Design the sleeve that clamps a fibre cord's aramid yarn to a brass post and holds it against a 44 N pull. From the sleeve's front end, the post is 2.8 mm in diameter for 4.0 mm, with two grooves 0.8 wide and 0.15 deep that start at 0.8 and 2.4 mm; the cord's 2.0 mm jacket starts at 5.2 mm, and a shrink tube with a 0.3 mm wall will join it to the sleeve's rear. Everything must sit in a boot whose bore narrows to 3.65 mm at 9.2 mm, and the plugs take 800,000 sleeves a year, used indoors.

The sleeve has to slide over post and yarn and then be squeezed for good, so it needs a soft, ductile metal. I use C260 brass, cold-formed from wire as a plain stepped tube, then annealed, because the forming hardens it, and crimped at assembly.

The wall is 0.35 mm. Over the post that makes 3.5 mm outside, plus the thin layer of yarn, which still passes into the boot. The crimp presses two beads into the post's grooves, so the yarn runs round corners and doesn't rely on friction alone. Its grip at 44 N is to be tested.

Behind the post the sleeve steps down to a neck 2.8 mm long with a 2.1 mm bore, which takes the end of the jacket with 0.1 of play. The neck is 2.8 mm outside. With the shrink tube on it that becomes 3.4, again inside the 3.65 mm bore. The step between the two diameters is a cone 0.5 mm long. Total length is 7.5 mm.

The model, in CadQuery:

```python
"""Crimp sleeve. As crimped: two beads lock the cord's aramid yarn in the post's grooves."""

import cadquery as cq

POST_D = 2.8
POST_L = 4.0
GROOVES, GROOVE_L, GROOVE_D = (0.8, 2.4), 0.8, 2.5
SLEEVE_WALL, SLEEVE_L, SLEEVE_NECK_L, SLEEVE_BORE = 0.35, 7.5, 2.8, 2.1


def turned(points):
    """Revolve an outline of (diameter, y) about the plug's axis."""
    outline = cq.Workplane("XY").polyline([(d / 2, y) for d, y in points]).close()
    return outline.revolve(360, (0, 0), (0, 1))


# The layer of yarn between sleeve and post isn't drawn
beads = [p for y in GROOVES for p in ((POST_D, y), (GROOVE_D, y + 0.25), (GROOVE_D, y + GROOVE_L - 0.25), (POST_D, y + GROOVE_L))]
inside = [(POST_D, 0), *beads, (POST_D, POST_L + 0.2), (SLEEVE_BORE, SLEEVE_L - SLEEVE_NECK_L), (SLEEVE_BORE, SLEEVE_L)]
sleeve = turned(inside + [(d + 2 * SLEEVE_WALL, y) for d, y in inside[::-1]])

result = sleeve
```
